The boom of a hand-wound stage is a toothed bar that slides out toward the camera and carries a puppet arm at its front end. Please design the bar. We build 200 a year.

Datum: the arm rod's axis, which runs lengthwise through the bar, midway between the plates.

- Two plates, 70 mm long, guide it on both sides, 10.1 ± 0.03 mm apart.
- Two pinions (module 1, 20°, 12 teeth, profile shift +0.3) have their axes 11.3 mm from the datum.
- On the opposite side a 1 mm rubber strip is glued on. Rollers run on it 4.8 mm from the datum and should sink in 0.2 mm.
- The arm rod screws 9 mm into the front end, M4.
- An M3 cap screw near the rear end is the stop against the plates.

Travel is 380 mm or more. Fully out, the bending moment at the plates' edge is 2.8 N m, vertical, with the teeth facing sideways. Sag should be small.

The plates ask for a straight bar just under 10.1 mm wide, and 10 mm key steel to h9 comes that way. I saw it from C45, cut the teeth, straighten, tap and zinc-plate it.

At 500 mm long the bar gives about 425 mm of travel past the 70 mm plates. Across the teeth, the pinions put the pitch line 11.3 − 6.3 = 5 mm from the datum, with the tips at 6 mm. The strip and its squeeze put the back at 4 mm.

Bending is no strength problem: 2800 N mm / (7.75 × 10² / 6) mm³ = 22 MPa at the tooth roots. Stiffness decides. In steel the bar's end sags about 1.3 mm; aluminium would sag nearly three times as far.

The M4 thread is 12 mm deep. The stop screw's M3 hole enters the side 5 mm from the rear end.

The part in CadQuery (millimetres):

```python
"""Level rack."""

import math
import cadquery as cq

TAP_DRILL = {2.5: 2.05, 3: 2.5, 4: 3.3, 5: 4.2}
DRILL_POINT = 118
MODULE, PRESSURE_ANGLE = 1, 20
TOOTH_PITCH = math.pi * MODULE
RACK_L, RACK_W, RACK_GAPS = 500, 10, 159
RACK_BACK = 4
RACK_PITCH_LINE = RACK_W - RACK_BACK - MODULE
FIRST_GAP = (RACK_L - (RACK_GAPS - 1) * TOOTH_PITCH) / 2
RACK_STOP = 5
RACK_END_DEPTH, RACK_STOP_DEPTH = (12, 14.5), (5.5, 7.5)  # thread and drill
ROOT_THREAD = 4


def point_length(d):
    return d / 2 / math.tan(math.radians(DRILL_POINT / 2))


def tapped_hole(d, thread, drilled):
    """A blind tapped hole from z = 0 down, with its chamfer and the drill's point."""
    core = TAP_DRILL[d]
    return (
        cq.Workplane("XZ")
        .polyline([(0, 0), (d / 2 + 0.2, 0), (d / 2, -0.2), (d / 2, -thread), (core / 2, -thread), (core / 2, -drilled),
                   (0, -drilled - point_length(core))])
        .close()
        .revolve(360, (0, 0), (0, 1))
    )


def rack(stop_side, end_thread):
    """Along z with the teeth toward -y; tapped in the end at z = 0, and M3 for the stop screw near the other."""
    slope = math.tan(math.radians(PRESSURE_ANGLE))
    tip, root = -RACK_PITCH_LINE - MODULE, -RACK_PITCH_LINE + 1.25 * MODULE
    mouth, floor = TOOTH_PITCH / 4 + MODULE * slope, TOOTH_PITCH / 4 - 1.25 * MODULE * slope
    gaps = [FIRST_GAP + k * TOOTH_PITCH for k in range(RACK_GAPS)]
    teeth = [p for z in gaps for p in ((tip, z - mouth), (root, z - floor), (root, z + floor), (tip, z + mouth))]
    end_hole = tapped_hole(end_thread, *RACK_END_DEPTH).rotate((0, 0, 0), (1, 0, 0), 180)
    stop_hole = (
        tapped_hole(3, *RACK_STOP_DEPTH)
        .rotate((0, 0, 0), (0, 1, 0), stop_side * 90)
        .translate((stop_side * RACK_W / 2, 0, RACK_L - RACK_STOP))
    )
    return (
        cq.Workplane("YZ")
        .workplane(offset=-RACK_W / 2)
        .polyline([(tip, 0), (RACK_BACK, 0), (RACK_BACK, RACK_L), (tip, RACK_L), *teeth[::-1]])
        .close()
        .extrude(RACK_W)
        .cut(end_hole)
        .cut(stop_hole)
    )


result = rack(-1, ROOT_THREAD)
```
